The tank of our spraying drone comes out of its mould with a plain spout, which can't hold an accurate thread. Design the threaded mouth that goes on it.

From the spout's flat end face, outward positive:
- Spout: HDPE, 87 mm outside, with a 76 mm hole through a 3 mm wall.
- Cap: internal thread 88 x 3 mm, down to 13 mm below the face that holds the gasket. From there its skirt widens to 97 mm inside, and reaches 16 mm below that face. It must not touch the tank.
- Gasket: a flat ring, 77.4 mm inside and 88.2 mm outside, 3 mm thick, 2.5 mm when tightened.

Operators fill through it from cans and hoses, so keep at least 60 mm clear. It must stay tight against pesticide for the tank's life, with the cap taken off many times a day. 400 a year.

The joint to the tank decides the material: HDPE welds to HDPE, and no glue holds it well. I turn a ring from HDPE and spin-weld it on. That needs no mould, and the thread comes out true.

A spigot 3 mm long centres the ring in the spout's hole while it spins, and ends flush with the inside of the wall before the weld sinks it by up to 1 mm. The shoulder outside it is the weld face. The spigot is 75.7 mm in diameter: at 76 mm, the same as the hole, it would bind as it spins, and 0.15 mm of play all round lets it turn and still centres the ring.

The thread is 88 x 3 mm and the ring stands 14 mm high. With the gasket at 2.5 mm, the cap's thread then ends 3.5 mm short of the spout's face, and the wider skirt below it clears the spout all round. The weld melts away up to 1 mm of that height, which leaves 2.5 mm; a ring under 10.5 mm once welded would let the thread touch before the gasket is tight.

The bore is 72 mm, which gives easy filling and leaves a stout 8 mm wall. The thread's lead-in takes the mouth down to 83.8 mm outside, so the gasket still bears on a ring 3.2 mm wide.

CAD program (build123d, mm):

```python
"""Filler neck."""

from build123d import *

TANK_WALL = 3
NECK_D = 88
NECK_THREAD = 14
NECK_PITCH = 3
NECK_SPIGOT = 75.7  # spins freely in the spout's 76 mm hole
SPIGOT_WALL = 1.85


def outline(points, plane=Plane.XY, radius=0):
    """A polygon on a plane; a third number rounds that corner, radius rounds the others."""
    with BuildSketch(plane) as shape:
        Polygon(*[p[:2] for p in points], align=None)
        for p in points:
            if r := p[2] if len(p) > 2 else radius:
                fillet(shape.vertices().sort_by_distance((p[0], p[1], 0))[0], r)
    return shape.sketch


def turned(profile):
    """Half section about Z from (diameter, z) corners."""
    return outline([(d / 2, z) for d, z in profile], Plane.XZ)


def neck_profile(d, pitch, length, spigot):
    """A threaded ring from its mouth inward, and its spigot; the origin is the face that is welded."""
    return [(d - 1.4 * pitch, length), (d, length - 0.7 * pitch), (d, 0)], [(spigot - 1, -TANK_WALL), (spigot, 0.5 - TANK_WALL), (spigot, 0), (d, 0)]


FILLER_NECK = (NECK_D, NECK_PITCH, NECK_THREAD, NECK_SPIGOT)


def threaded_neck(d, pitch, length, spigot):
    ring, foot = neck_profile(d, pitch, length, spigot)
    bore = spigot - 2 * SPIGOT_WALL
    with BuildPart() as neck:
        revolve(turned([(bore, length), *ring, *foot[-2::-1], (bore, -TANK_WALL)]), Axis.Z)
    return neck.part


result = threaded_neck(*FILLER_NECK)
```
